Please design a low support between a level frame tube and the removable equipment deck above it. Measure from the tube's axis: the deck's underside is 35 mm higher. The tube is 6061 aluminium, 40 mm outside, and runs straight past beneath; it must stay whole. An M6 x 12 screw comes down through the 3 mm deck. The support sees up to 100 N in any direction in a landing. It works outdoors, and the joint to the tube is permanent. Four go into each of five aircraft a year, which makes 20.

Only 15 mm remains between the tube's crown and the deck, and that decides the thread. A blind M6 hole needs 10 mm of thread and 3 mm for the tap's tip, which would leave a floor of only 2 mm above the tube. So I tap right through, and the screw still engages over 9 mm, one and a half diameters.

The body is 20 mm round 6061 bar, sawn 18 mm long and then notched across its foot to the tube's 40 mm, until 15 mm is left at the middle. The notch leaves a skirt that reaches 2.7 mm down each flank of the tube. This sets the post square to the tube's length and gives the weld a seam all round. The post can still roll sideways round the tube, so the four are screwed to a level plate, drilled like the deck, while they are tacked. The bar leaves 7 mm of metal beside the thread. At this height 100 N sideways hardly stresses it.

The model, in build123d:

```python
"""Short deck post."""

from build123d import *

UP = (Align.CENTER, Align.CENTER, Align.MIN)
DOWN = (Align.CENTER, Align.CENTER, Align.MAX)
MAIN_TUBE = (40, 2.5)
CRANK_Z = 825
DECK_Z = 860
DECK_POST_D = 20
SHORT_POST_L = DECK_Z - CRANK_Z


def sink(d, depth):
    """A hole down from each current location."""
    Cylinder(d / 2, depth, align=DOWN, mode=Mode.SUBTRACT)


with BuildPart() as post:
    Cylinder(DECK_POST_D / 2, SHORT_POST_L, align=UP)
    Cylinder(MAIN_TUBE[0] / 2, 2 * DECK_POST_D, rotation=(0, 90, 0), mode=Mode.SUBTRACT)
    with Locations((0, 0, SHORT_POST_L)):
        sink(6, SHORT_POST_L)

result = post.part
```
